A watch crown has two positions, and this spring gives them their click. It acts on the end of the setting lever.

Take the lever's pivot as datum, with Y along the stem towards the crown. The lever's end carries a pointed crest 12.75 mm from the pivot, with a flank at 35 degrees on each side. In the winding position the crest lies at (-12.75, 0). Pulling the crown moves it 1.2 mm in +Y. The stem acts on the lever 6.3 mm from the pivot, and the crown should need 5 to 15 N.

The lever is 0.4 mm thick and lies 0.02 mm off the back of the brass main plate. That plate has M0.8 tapped holes at (-10.8, -9.9) and (-8.9, -5.3). The lever's end sweeps out to a radius of 12.8 mm, so pass it on the outside. It also comes within 1.25 mm of the second hole's axis.

Expect about 200 pulls a year over many years. We need 100 springs a year.

A round nose of radius 0.3, placed midway along the crest's 1.2 mm path, rests on one flank in each position. Its free centre is 12.4 mm from the pivot, so it is bent 0.3 mm at rest and 0.65 mm over the crest.

The spring is one flat piece, 0.4 mm thick like the lever, cut from hard spring steel. A foot 1.5 mm wide takes both screws, so it can't turn. From there a blade 10.5 mm long runs beside the lever. It tapers from 0.8 to 0.35 mm, which keeps the stress nearly even along most of its length.

Its rate is about 5 N/mm, or 3.3 N at the crest. The root then carries 3.3 × 10.5 / (0.4 × 0.8² / 6) = 810 MPa. Just before the crest, with some friction, the crown feels about 3 × tan 43° × 12.75 / 6.3 = 5.7 N. That is near the lower limit, so the pull has to be measured.

The model, in CadQuery:

```python
"""Detent spring.

The origin is on the axis of the watch's hands, at the main plate's front.
The lever's pivot, the brief's datum, is at LEVER_AT, and the plate's back at z = -2.
"""

from math import atan2, cos, degrees, radians, sin
import cadquery as cq


def polar(radius, angle):
    return cq.Vector(radius * cos(radians(angle)), radius * sin(radians(angle)))


def heading(v):
    return degrees(atan2(v.y, v.x))


CLEAR = 0.85
LEVER_T = 0.4
PLATE_Z = (-2.0, 0)
LEVER_SWING = 5.4
LEVER_AT = cq.Vector(6.3, 13.2)
DETENT_R = 12.8
DETENT_AT = LEVER_AT + polar(DETENT_R - 0.4, 180 - LEVER_SWING / 2)
DETENT_ROOT = cq.Vector(-6.9, 3.3)
DETENT_SCREWS = [cq.Vector(-4.5, 3.3), cq.Vector(-2.6, 7.9)]


def level():
    return cq.Workplane("XY", origin=(0, 0, PLATE_Z[0] - LEVER_T))


def link(width, a, b):
    length = (b - a).Length + width
    return (
        level()
        .pushPoints([(a + b) * 0.5])
        .slot2D(length, width, heading(b - a))
        .extrude(LEVER_T)
    )


blade = (
    level()
    .polyline([
        DETENT_ROOT - cq.Vector(0.4, 0),
        DETENT_ROOT + cq.Vector(0.4, 0),
        DETENT_AT - cq.Vector(0.45, 0),
        DETENT_AT - cq.Vector(0.8, 0),
    ])
    .close()
    .extrude(LEVER_T)
)

result = (
    link(1.5, DETENT_ROOT, DETENT_SCREWS[0])
    .union(link(1.5, *DETENT_SCREWS))
    .union(blade)
    .union(link(0.6, DETENT_AT, DETENT_AT - cq.Vector(0.6, 0)))
    .cut(level().pushPoints(DETENT_SCREWS).circle(CLEAR / 2).extrude(LEVER_T))
)
```
